An air cylinder has to lift the moving jaw of a robot's gripper, but its rod stands 75 mm behind the centre line of the jaw's bar. Design the link between them. The bar's top is 20 mm wide, with two M6 threads 26 mm apart on its centre line; the rod's end, level with that top, is 12 mm across with an M8 thread. The rod pushes up with at most 483 N and pulls down to open, some hundreds of thousands of times a year. Above the bar, screw heads and link together may take 20 mm. Every gripper has two, so 600 a year.

The rod's end and the bar's top are level, so a flat plate across both is enough; a bent or built-up arm would add nothing.

The rod lifts the plate 75 mm from the screws: 483 × 75 = 36,200 N mm. The weakest section runs through the two screw holes, where 48.4 − 13.2 = 35 mm of width is left. At 8 mm thick the stress is 36,200 / 375 = 96 MPa, well under the 235 of S235; with two holes in that section, its life under so many grips is still to be tested. At 5 mm it would be about 247 and bend.

The plate tapers from 50 mm at the bar to 30 round the rod, following the moment. Holes of 6.6 and 9 mm leave play to line up the rod before tightening, so the screws do not pull the cylinder sideways. Each grip still loads it sideways: 483 N bend the plate enough to tilt a free rod's end by about 0.2 degrees, and the clamped rod resists that in its bearing. The bearing's wear is to be watched in the same test. Laser-cut, tumbled and zinc-plated.

The part in CadQuery (millimetres):

```python
"""Push plate."""

import math
import cadquery as cq

CLEAR = {6: 6.6, 8: 9}

POST = 50
POST_X = -118
TINE = (40, 8)
TINE_HOLES = (-13, 13)
BLOCK = (44, 30, 79)
RAIL_SEAT = 10
JAW_BAR = (20, 50)
JAW_X = POST_X - POST / 2 - RAIL_SEAT - BLOCK[1] - JAW_BAR[0] / 2

reach = POST_X - JAW_X
nose_r = 15
corner_r = 5
corner_x, corner_y = -7, TINE[0] / 2

# Direction from the round centres to the ends of the upper sloping side
slope = math.atan2(corner_y, corner_x - reach) - math.acos((nose_r - corner_r) / math.hypot(reach - corner_x, corner_y))
out_x, out_y = math.cos(slope), math.sin(slope)
nose = (reach + nose_r * out_x, nose_r * out_y)
corner = (corner_x + corner_r * out_x, corner_y + corner_r * out_y)

result = (
    cq.Workplane("XY")
    .moveTo(nose[0], -nose[1])
    .threePointArc((reach + nose_r, 0), nose)
    .lineTo(*corner)
    .tangentArcPoint((corner_x - corner_r, corner_y), relative=False)
    .lineTo(corner_x - corner_r, -corner_y)
    .tangentArcPoint((corner[0], -corner[1]), relative=False)
    .close()
    .extrude(TINE[1])
    .faces(">Z").workplane(origin=(0, 0, 0))
    .pushPoints([(0, y) for y in TINE_HOLES])
    .hole(CLEAR[6])
    .faces(">Z").workplane(origin=(0, 0, 0))
    .pushPoints([(reach, 0)])
    .hole(CLEAR[8])
)
```
